A hot 90 mm pan must come out of our moisture analyzer without anyone touching metal. You have the frame that reaches under the pan; a plastic grip in front moves it. Measure from the draft shield's floor, on the pan's axis.

- Pan: base 83 mm across at 9.8 mm height, rim at 16.8. With sample it weighs 1.2 N.
- Pan support, which stays behind: three arms, 9 mm wide and 47 long, 120° apart, one forward.
- Shield: the frame rests on its floor; inside 122.8 mm wide, 114.8 long and 19.9 deep, with a front notch 22 wide from 3.4 up.
- Grip: moulded round the frame from 68 to 78 mm forward; neck 20 wide, 4.4 thick, centred 5.5 mm up. It stops backward movement within 1 mm. Its neck lies on the housing's sill, 3.3 mm up.

Even nudged, it may touch neither pan nor support during weighing. It sees 199 °C and is washed. Yearly number: 3,000.

One length of 1.6 mm wire rests clear of the pan, then rises between the support's arms and takes it. Hard-drawn 304 stands the heat and washing. All bends have one radius, 2.4 mm on the centreline, which suits a CNC wire bender.

The wire forms a six-sided ring round the pan. Three fingers dip from it to the shield's floor, midway between the arms, and reach in to 30 mm from the axis. They rise 8.2 mm before they meet the pan. Their sloping sides then stand about 2 mm off its rim, so it can't slide away. With the grip, the cradle's centre of mass lies about 40 mm forward and the fingers reach only 27, so at rest it needs the sill under the neck to stay level.

The two front corners are drawn out to 1.3 mm from the shield's wall. Pulled forward, the cradle stops there, over 3 mm short of the pan.

Both ends run out through the notch and are pressed flat over 4 mm, to lock in the grip. Where they leave it, the lifted pan causes 1.2 N × 68 mm / 0.8 mm³ = 102 MPa, low for drawn wire.

The part in build123d (millimetres):

```python
"""Cradle. The origin lies on the pan's axis, 102.2 below the shield's floor; forward is -Y."""

import math
from functools import cache
from build123d import *

WELL_Z = 101
PAN_Y = 172
SHEET = 0.6
SHIELD_Z = WELL_Z + SHEET
CRADLE_D, CRADLE_BEND, CRADLE_R, CRADLE_Z, GRIP_WIRE_Z = 1.6, 2.4, 50.5, 120, 107.7
FINGER_Z = SHIELD_Z + SHEET + CRADLE_D / 2
GRIP_END = 104
ON_BASE = (Align.CENTER, Align.CENTER, Align.MIN)
CUT = Mode.SUBTRACT


def polar(r, angle, across=0):
    return tuple(Vector(r, across).rotate(Axis.Z, angle))[:2]


def wire(points, d, radius):
    with BuildPart() as p:
        with BuildLine() as path:
            FilletPolyline(*points, radius=radius)
        with BuildSketch(Plane(points[0], z_dir=Vector(points[1]) - Vector(points[0]))):
            Circle(d / 2)
        sweep(path=path.wire())
    return p.part


def both_sides(half):
    return half + [(-x, y, z) for x, y, z in half[::-1]]


def finger(angle):
    """The cradle dips under the pan."""
    steps = [(CRADLE_R, 8, CRADLE_Z), (45, 6, FINGER_Z), (30, 6, FINGER_Z)]
    return [(*polar(r, angle, side * t), z) for side, order in ((-1, steps), (1, steps[::-1])) for r, t, z in order]


CORNER_R = CRADLE_R / math.cos(math.radians(30))
NOSE = Vector(polar(CORNER_R, -60)) + Vector(polar(6, -120))  # these corners meet the shield before the cradle can touch the pan
FLAT_END = 4  # the ends are pressed flat and so lock in the grip
CRADLE = both_sides([(5, GRIP_END - 10 - PAN_Y, GRIP_WIRE_Z), (5, -63, GRIP_WIRE_Z), (5, -58.5, CRADLE_Z), (5, -CRADLE_R, CRADLE_Z),
                     (NOSE.X, NOSE.Y, CRADLE_Z), *finger(-30), (*polar(CORNER_R, 0), CRADLE_Z), (*polar(CORNER_R, 60), CRADLE_Z), *finger(90)[:3]])


@cache
def make_cradle():
    with BuildPart() as p:
        add(wire(CRADLE, CRADLE_D, CRADLE_BEND))
        for end in (CRADLE[0], CRADLE[-1]):
            tip, run_out = Plane(end, x_dir=(1, 0, 0), z_dir=(0, 1, 0)), FLAT_END + 1.2 * CRADLE_D
            with Locations(tip):
                Box(4, 4, run_out, align=ON_BASE, mode=CUT)
            for along, wide, thick in ((0, 1.96, 0.4), (FLAT_END, 1.96, 0.4), (run_out, 1.05, 1.05)):
                with BuildSketch(tip.offset(along)):
                    RectangleRounded(wide * CRADLE_D, thick * CRADLE_D, 0.4 * thick * CRADLE_D)
            loft(ruled=True)
    return p.part


result = make_cradle()
```
